Hood for the access opening of a servo motor's connector elbow. The opening lies on a face sloped at 45 degrees. Datum: the centre of that face, x up the slope, y across, z out of it.

- Opening about 46 mm along x and 26 mm along y.
- Two cheeks of the elbow stand 40 mm apart, beside the hood.
- M3 threads in the elbow at y ±17, 7 mm deep; cap screws 12 mm long with toothed washers 6 mm across and 0.4 mm thick.
- Leads bulge out of the opening and need 10 mm of height.
- A flat rubber gasket, 1.5 mm thick, must be squeezed by 20 to 25%.
- Metal contact with the elbow, for the earth.
- No point more than 40 mm above the datum, measured vertically.

It meets water jets (IP65) and 105 C. We need 6,000 a year.

A380, die-cast and parted on the joint face, so that the hollow, the gasket's recess and the outside all draw without slides. Only the two screw holes are drilled.

The hood is 39.6 mm wide, which leaves 0.2 mm to each cheek. Its ends slope at 45 degrees to the joint. On the elbow they become an upright front and a level top, about 22 mm above the datum. The hollow is 20 mm high under a 2.5 mm roof, so the leads have room to spare.

The gasket lies in a recess 1.15 mm deep, which squeezes 1.5 mm of rubber by 23%. A metal rim round the recess, and a land at each screw, meet the elbow: they stop the squeeze and carry the earth.

The screws sit on sunk seats 5.5 mm above the joint. A 12 mm screw on its 0.4 mm washer then reaches 6.1 mm into the 7 mm thread.

CAD program (CadQuery, mm):

```python
"""Elbow hood."""

from math import radians, sqrt, tan
import cadquery as cq

CORE_DRAFT = 3
CLEARANCE = {2.5: 2.9, 3: 3.4, 4: 4.5, 5: 5.5, 6: 6.6}
HOOD_GAP = 1.15
SEAM_ANGLE = 45
HOOD_LAND_L = 10
HOOD_LAND_FROM = 16
ELBOW_FACE = 27
ELBOW_FACET = 9
ELBOW_DRAFT = 1
ELBOW_WALL = 3.5
CHEEK_GAP, CHEEK_PLAY = 40, 0.2  # the cheeks set the hood sideways, and keep jets off its gasket
HOOD_L, HOOD_H, HOOD_RIDGE_W, HOOD_LEDGE, HOOD_EDGE_R, HOOD_TIP = 61.5, 22.5, 30, 8, 1.5, 0.8
HOOD_W = CHEEK_GAP - 2 * CHEEK_PLAY
HOOD_SCREW_Y, HOOD_SEAT, HOOD_SEAT_D = 17, 5.5, 6.4
HOOD_WALL = 2.5
HOOD_ROOM_W = 24.5
HOOD_RIM = 1.2
HOOD_END_RIM = 2.5
HOOD_PAD_D, HOOD_PAD_H, HOOD_PAD_UP = 5.5, 0.7, 4
HOOD_HOLES = [(0, HOOD_SCREW_Y), (0, -HOOD_SCREW_Y)]


def outline(points):
    """A closed sketch through (x, y) or (x, y, corner radius)."""
    sketch = cq.Sketch().polygon([p[:2] for p in points + points[:1]])
    for radius in sorted({p[2] for p in points if len(p) > 2}):
        spots = [cq.Vector(*p[:2]) for p in points if p[2:] == (radius,)]
        sketch.reset().vertices().filter(
            lambda v: any((v.Center() - s).Length < 0.001 for s in spots)
        ).fillet(radius)
    return sketch.reset()


def eight_sides(length, width, face, facet, radius):
    """Corners of a rectangle whose ends narrow to face over the length facet."""
    x, y = length / 2, width / 2
    half = [(x, -face / 2), (x, face / 2), (x - facet, y), (facet - x, y)]
    return [(s * u, s * v, radius) for s in (1, -1) for u, v in half]


def hood_room():
    """The hollow under the hood: its ends slope like the hood's, and its sides lean in."""
    length, height = HOOD_L - 2 * sqrt(2) * ELBOW_WALL, HOOD_H - HOOD_WALL
    return (
        cq.Workplane("XY")
        .rect(length, HOOD_ROOM_W)
        .workplane(offset=height)
        .rect(length - 2 * height, HOOD_ROOM_W - 2 * height * tan(radians(CORE_DRAFT)))
        .loft(ruled=True)
        .edges("not <Z")
        .fillet(HOOD_EDGE_R)
    )


def hood_seal_edge(inset, notch_y):
    """The outline of the gasket's recess, or inset from it that of the gasket; a notch on each side passes the land of a screw."""
    length, width, face = HOOD_L - 2 * (HOOD_END_RIM + inset), HOOD_W - 2 * (HOOD_RIM + inset), ELBOW_FACE - 2 * inset
    half = eight_sides(length, width, face, (width - face) / sqrt(2), 2)[:4]
    x = HOOD_LAND_L / 2 + inset
    half[3:3] = [(x, width / 2, 0.8), (x, notch_y, 0.8), (-x, notch_y, 0.8), (-x, width / 2, 0.8)]
    return [(s * u, s * v, r) for s in (1, -1) for u, v, r in half]


def hood_casting():
    end, knee, side, ridge = HOOD_L / 2 + HOOD_H, HOOD_L / 2 - HOOD_H, HOOD_W / 2, HOOD_RIDGE_W / 2
    lean = tan(radians(ELBOW_DRAFT))
    across = [(side, 0), (side - lean * HOOD_LEDGE, HOOD_LEDGE), (ridge, HOOD_LEDGE, 0.6), (ridge - lean * HOOD_H, HOOD_LEDGE + HOOD_H)]
    # Front, slant and top, with the elbow's facets carried round all three
    half_w = ELBOW_FACE / 2 + ELBOW_FACET
    hood = (
        cq.Workplane("XZ", origin=(0, half_w, 0))
        .polyline([(end, -HOOD_H), (knee, HOOD_H), (-knee, HOOD_H), (-end, -HOOD_H)])
        .close()
        .extrude(2 * half_w)
        .edges("#Y and (not <Z)")
        .chamfer(ELBOW_FACET)
        .edges(cq.selectors.BoxSelector((-end, -ELBOW_FACE / 2 - 0.01, -1), (end, ELBOW_FACE / 2 + 0.01, HOOD_H + 1)))
        .fillet(HOOD_EDGE_R)
    )
    # A ledge on each side of the ridge, and blunt ends
    half_l = HOOD_L / 2 - HOOD_TIP
    hood = hood.intersect(
        cq.Workplane("YZ", origin=(-half_l, 0, 0))
        .placeSketch(outline([*across, *[(-y, *rest) for y, *rest in across[::-1]]]))
        .extrude(2 * half_l)
    )
    # Sunk seats for the screws, whose scallops run up the ridge
    seat_y = HOOD_SCREW_Y + HOOD_SEAT_D / 2
    hood = hood.cut(
        cq.Workplane("XY", origin=(0, 0, HOOD_SEAT))
        .pushPoints([(0, seat_y), (0, -seat_y)])
        .slot2D(2 * HOOD_SEAT_D, HOOD_SEAT_D, 90)
        .extrude(HOOD_H, taper=-ELBOW_DRAFT)
    )
    # Round pad on top
    pad = cq.Solid.makeCone(
        HOOD_PAD_D / 2 + 1.3, HOOD_PAD_D / 2 - 0.3, 2 * HOOD_PAD_H, cq.Vector(0, 0, -HOOD_PAD_H)
    ).moved(cq.Location(cq.Vector(HOOD_L / 2 - HOOD_PAD_UP, 0, HOOD_PAD_UP), cq.Vector(0, 1, 0), SEAM_ANGLE))
    hood = hood.union(cq.Workplane(obj=pad)).cut(hood_room())
    return hood.cut(
        cq.Workplane("XY")
        .placeSketch(outline(hood_seal_edge(0, HOOD_LAND_FROM)))
        .extrude(HOOD_GAP, taper=CORE_DRAFT)
    )


result = (
    hood_casting()
    .faces("<Z")
    .workplane(origin=(0, 0, 0))
    .pushPoints(HOOD_HOLES)
    .hole(CLEARANCE[3])
)
```
